Under a quadcopter's flat bottom plate, an 8 mm payload bar runs level, with its axis 22 mm below the plate and straight under an M3 screw that ends 11 mm below it. A nut on that screw, 6.3 mm across and 1.5 mm high against the plate, clamps one of the craft's arms and must keep doing so alone. This part hangs the bar from the same screw end, gripping a rubber bush on the bar 10.6 mm outside and 9 mm long; with a 1 kg payload close by, full thrust pulls it down with 11 N. Dry weather, vibration, 800 a year.

The arm's nut must not be disturbed, so the hanger goes over it. A counterbore 6.7 mm wide and 1.7 mm deep clears the nut, and the head bears on the plate itself. A second, locking nut then holds the hanger: the head is 5.5 mm high, which leaves 5.5 mm of thread for it.

The bar runs under the screw, so the web starts 4.5 mm to one side, which leaves room for the nut. It is 6 by 9 mm, as wide as the bush is long. The ring below has a 10.2 mm bore, 0.4 mm under the bush, and a 1.7 mm wall.

I print it solid in PETG, lying on its outer face, so the layers run down the web and round the ring, along the pull. Bending in the head does cross the layers. At the screw it is 11 N × 9 mm over about 16 mm³, or 6 MPa, which is low enough to accept.

The model, in CadQuery:

```python
"""Rail hanger. Sits over the root screw's clinch nut, which alone clamps the arm; a second nut on the screw's end holds the hanger."""

import cadquery as cq

M3_LOOSE = 3.4
CLINCH_D = 6.3
CLINCH_H = 1.5
ARM_Z = 224
PLATE_T = 3
BOTTOM_Z = ARM_Z - PLATE_T
RAIL_Z = 199
RUBBER_GRIP = 0.4
HANGER_FROM, HANGER_W, HANGER_D, HANGER_HEAD, HANGER_WEB, BUSH_D = 4.5, 9, 13.6, (10, 5.5), 6, 10.6

drop = BOTTOM_Z - RAIL_Z
head = (
    cq.Workplane("YZ", origin=(HANGER_FROM + HANGER_W, 0, 0))
    .moveTo(0, -HANGER_HEAD[1] / 2)
    .rect(*HANGER_HEAD)
    .extrude(-(HANGER_FROM + HANGER_W + HANGER_HEAD[0] / 2))
)
hanger = (
    cq.Workplane("YZ", origin=(HANGER_FROM, 0, 0))
    .moveTo(0, -drop / 2)
    .rect(HANGER_WEB, drop)
    .extrude(HANGER_W)
    .moveTo(0, -drop)
    .circle(HANGER_D / 2)
    .extrude(HANGER_W)
    .moveTo(0, -drop)
    .circle((BUSH_D - RUBBER_GRIP) / 2)
    .cutBlind(HANGER_W)
    .union(head)
    .faces(">Z")
    .workplane(origin=(0, 0, 0))
    .cboreHole(M3_LOOSE, CLINCH_D + 0.4, CLINCH_H + 0.2)
)

result = hanger
```
